- Carries the exhaust air of a vacuum gripper through its vacuum chamber to the outside. Any leak lets exhaust back into the vacuum.
- It plugs into two facing sockets, each 27.5 mm in bore and 10 mm deep, with floors 104 mm apart. The second socket closes over it blind during assembly.
- One O-ring, 25 x 1.5 mm, seals each end. The first 3 mm of a socket may be lead-in.
- It holds a sound-absorbing lining 3 mm thick round a free passage of 17 mm.
- Room round its axis: 16.5 mm at the tightest side.
- Pressure: up to 72 kPa more inside than outside. No other load.
- Yearly need: 500.

A 3 mm lining round 17 mm asks for a 23 mm bore. Tube of 28 x 2.5 mm in 6061-T6 has exactly that, so only the ends need turning, and both are alike: the tube can go in either way round.

Each end is turned to 27.35 mm over 11 mm, which slides into the socket with 0.15 mm of play. The ring groove starts 2 mm from the tip and lies past the socket's lead-in when home. It is 1.2 mm deep from the socket's wall, so the 1.5 mm ring is squeezed by a fifth. About 1 mm of wall remains under it, ample for 72 kPa.

The length is 103.4 mm, 0.6 mm less than the space between the floors. The end cover can therefore close fully without pressing on the tube. Chamfers outside help the blind end find its socket; chamfers inside ease the lining in.

The model, in FreeCAD:

```python
"""Silencer tube."""

import FreeCAD as App
import Part
from FreeCAD import Vector

LEAD = 0.4
GLAND_DEPTH = 1.2
GLAND_W = 2.15
BODY_L = 240
BLOCK_L = 124
HEAD_T = 32
TUBE_FLOAT = 0.6
TUBE_PLAY = 0.15
TUBE_D, TUBE_WALL, TUBE_SOCKET_D, TUBE_SOCKET_L, TUBE_END_L, TUBE_GLAND = 28, 2.5, 27.5, 10, 11, 2
TUBE_AT = BLOCK_L + HEAD_T - TUBE_SOCKET_L
TUBE_L = BODY_L + TUBE_SOCKET_L - TUBE_AT - TUBE_FLOAT


def turned(points):
    """The half section of a round piece, from corners (diameter, z)."""
    corners = [Vector(d / 2, 0, z) for d, z in points]
    return Part.Face(Part.makePolygon(corners + corners[:1]))


def gland(bore, z):
    """The half section of an O-ring groove that starts at z, on a spigot for that bore."""
    root = bore - 2 * GLAND_DEPTH
    return turned([(root, z), (bore, z), (bore, z + GLAND_W), (root, z + GLAND_W)])


TUBE_SPIGOT_D = TUBE_SOCKET_D - TUBE_PLAY

bore = TUBE_D - 2 * TUBE_WALL
end = [(bore + 2 * LEAD, 0), (TUBE_SPIGOT_D - 2 * LEAD, 0), (TUBE_SPIGOT_D, LEAD), (TUBE_SPIGOT_D, TUBE_END_L), (TUBE_D, TUBE_END_L + LEAD)]
section = turned([(bore, LEAD), *end, *[(d, TUBE_L - z) for d, z in reversed(end)], (bore, TUBE_L - LEAD)])
tube = section.revolve(Vector(0, 0, 0), Vector(0, 0, 1), 360)
for z in (TUBE_GLAND, TUBE_L - TUBE_GLAND - GLAND_W):
    tube = tube.cut(gland(TUBE_SOCKET_D, z).revolve(Vector(0, 0, 0), Vector(0, 0, 1), 360))

result = tube
Part.show(result)
```
